We need the lower housing for a 30-cell battery in a rescue buoy. It must also help the cells soak up their heat: 136 W for 8 minutes, with no water near it.

Origin: centre of the underside, z up, y forward, in mm.
- Cell pack: 100 x 120, on a heat-conducting pad squeezed to 1.6. Pack, pressure plate and electronics need room up to z = 85.3.
- Lid: sits over a sponge seal on the rim at z = 87. Its skirt, 103 x 123, enters the mouth. M4 screws at (±24, ±71.5) and (±61.5, 0).
- Surrounding tub: a well of 107.2 x 127.2 at the bottom, widening 1° a side up to z = 72, where the tub opens out and leaves room for a rim with lugs. Posts with M4 threads end at z = 81, at (0, ±72.5) and (±62.5, -22).
- Loads: the lid presses the pack down with up to 320 N; a hard landing adds 110 N on the posts.

Make 1,500 a year.

Heat decides the material. A plastic box would keep it in the cells, so the case is die-cast in aluminium A380, which takes up a share from the pad and spreads it through floor and walls. In 8 minutes the cells make 136 W x 480 s = 65 kJ. The case weighs 0.38 kg and holds 0.37 kJ/K, a fifth of the 1.9 kJ/K of the whole battery, so it takes up about 13 kJ and the cells keep most of the rest. The battery warms by some 34 K.

- Floor and walls are 2.5 mm thick. The sides open upward by 1° for release, in step with the tub's well.
- The inside is 100.7 mm wide at the floor and 103.6 mm at the rim, so the pack drops in and is held closely at the bottom.
- Outside, the base is 105.6 x 125.6 mm, 0.8 mm clear of the well on each side.
- The rim is widened by 3 mm to give the seal a flat land. It is 6 mm deep, so its lugs rest on the posts at z = 81.
- Six lugs are drilled and tapped M4 for the lid. Four have 4.5 mm holes for mounting.

The part in FreeCAD (millimetres):

```python
"""Battery case."""

import math
import FreeCAD as App
import Part
from FreeCAD import Vector

PACK_W = 100
PACK_L = 120
CASE_WALL = 2.5
CASE_H = 87
CASE_RIM = 3
CASE_EAR_T = 6
CASE_DRAFT = 1
LID_EARS = [(x, y) for x in (-24, 24) for y in (-71.5, 71.5)] + [(-61.5, 0), (61.5, 0)]
CASE_EARS = [(0, -72.5), (0, 72.5), (-62.5, -22), (62.5, -22)]


def tan(angle):
    return math.tan(math.radians(angle))


def slab(width, length, radius, x=0, y=0, z=0):
    """The outline of a rectangle with round corners, centred on (x, y) at height z."""
    a, b = width / 2 - radius, length / 2 - radius
    centres = [(x + a, y + b), (x - a, y + b), (x - a, y - b), (x + a, y - b)]
    arcs = [Part.makeCircle(radius, Vector(cx, cy, z), Vector(0, 0, 1), 90 * i, 90 * i + 90)
            for i, (cx, cy) in enumerate(centres)]
    edges = []
    for arc, following in zip(arcs, arcs[1:] + arcs[:1]):
        start = arc.valueAt(arc.LastParameter)
        end = following.valueAt(following.FirstParameter)
        edges += [arc, Part.makeLine(start, end)]
    return Part.Wire(edges)


def prism(plan, start, end, draft=0):
    """The slab plan, drawn from height start to end; it narrows on the way by the draft."""
    width, length, radius, *centre = plan
    x, y = centre or (0, 0)
    by = abs(end - start) * tan(draft)
    first = slab(width, length, radius, x, y, start)
    last = slab(width - 2 * by, length - 2 * by, radius - by, x, y, end)
    return Part.makeLoft([first, last], True, True)


def edges_at(shape, z):
    """The edges that lie flat at a height."""
    return [e for e in shape.Edges if all(abs(v.Z - z) < 0.01 for v in e.Vertexes)]


def drilled(x, y, d, depth):
    """The cutter of a hole that runs down from the top of the case."""
    return Part.makeCylinder(d / 2, depth + 1, Vector(x, y, CASE_H - depth))


CASE_HOLES = [drilled(x, y, 4, CASE_EAR_T + 3) for x, y in LID_EARS] + [drilled(x, y, 4.5, CASE_EAR_T + 1) for x, y in CASE_EARS]


def case_plan(grow, z=0):
    """The inside of the case at a height, made larger all round: width, length and corner radius."""
    grow += 0.3 + z * tan(CASE_DRAFT)
    return PACK_W + 2 * grow, PACK_L + 2 * grow, 4 + grow


def case_rim(ears):
    """The bodies of the rim and its ears, which narrow downwards."""
    plans = [case_plan(CASE_WALL + CASE_RIM, CASE_H)]
    for x, y in ears:
        if abs(y) > abs(x):
            plans.append((11, 18, 5.4, x, y - math.copysign(3.5, y)))
        else:
            plans.append((17, 10, 4.9, x - math.copysign(3.5, x), y))
    return [prism(plan, CASE_H, CASE_H - CASE_EAR_T, 2) for plan in plans]


def case_blank():
    case = prism(case_plan(CASE_WALL), 0, CASE_H - 1, -CASE_DRAFT)
    case = case.makeFillet(CASE_WALL + 1, edges_at(case, 0))
    case = case.multiFuse(case_rim(LID_EARS + CASE_EARS)).removeSplitter()

    # the corner between the wall and the underside of the rim
    under = CASE_H - CASE_EAR_T
    width, length, _ = case_plan(CASE_WALL + 1, under)
    corner = [e for e in edges_at(case, under)
              if all(abs(v.X) < width / 2 and abs(v.Y) < length / 2 for v in e.Vertexes)]
    case = case.makeFillet(1, corner)

    room = prism(case_plan(0, CASE_WALL), CASE_WALL, CASE_H + 1, -CASE_DRAFT)
    room = room.makeFillet(1, edges_at(room, CASE_WALL))
    return case.cut(room)


blank = case_blank()
holes = CASE_HOLES

result = blank.cut(holes)
Part.show(result)
```
